In the alternator's terminal box, phase V needs a rigid connection from its winding lead to its output cable. One per generator, 600 a year.

Both ends sit on M10 studs. With the winding stud as datum, the output stud is 68 mm away in a straight line at the same height. The link rests on the nuts that hold the studs. A cable lug and a second nut go on top at each end.

It carries 120 A for as long as an outage lasts. The voltage to the other phases is 480 V, and bare parts of different phases must stay at least 8 mm apart. Parallel rows of studs lie 34 mm to either side, with nuts 22.3 mm across. Another phase's cable lug, with a barrel 14.5 mm across, crosses the link's line 34 mm beyond the output stud.

The box is closed, but the air in it is warm and can be salty.

The link is a straight piece of copper bar, 90 × 20 × 5 mm, with two 11 mm holes 68 mm apart, tin-plated all over. Stock bar is sawn to length, drilled and then plated, which suits 600 a year.

The current decides little. At a hole, (20 − 11) × 5 = 45 mm² remains, so 120 A gives 2.7 A/mm². Between the studs the loss is about 0.2 W. The 5 mm thickness also gives a stiff, flat seat for lug and nut.

The clearances set the outline. At 20 mm wide, the link's edge is 34 − 10 − 11.2 = 12.8 mm from the nuts in the next row. Each end reaches 11 mm past its stud, which leaves 34 − 11 − 7.3 = 15.7 mm to the crossing lug. Both are above the required 8 mm, with some allowance for a link that is bolted up slightly askew in its clearance holes.

The salty air decides the finish. Bare copper can corrode where the lugs sit, which raises the resistance of the joints and warms them. So the link is plated with about 10 µm of tin, after drilling, so that the sawn ends and the holes are covered too. That narrows the holes by only 0.02 mm, and the studs still pass freely.

CAD program (CadQuery, mm):

```python
"""Middle link: copper bar, tin-plated all over after drilling."""

import cadquery as cq

STUD_PITCH = 34
LINK_W = 20
BAR_T = 5
CLEAR = {4: 4.5, 4.8: 5.1, 5: 5.5, 6: 6.6, 8: 9, 10: 11, 12: 13.5}  # clearance hole for each screw or rivet size


def link(*studs):
    """Joins the first stud to those so many pitches on."""
    length = studs[-1] * STUD_PITCH
    return (
        cq.Workplane("XY")
        .moveTo(length / 2, 0)
        .rect(length + 2 * 11, LINK_W)
        .pushPoints([(k * STUD_PITCH, 0) for k in (0, *studs)])
        .circle(CLEAR[10] / 2)
        .extrude(BAR_T)
    )


result = link(2)
```
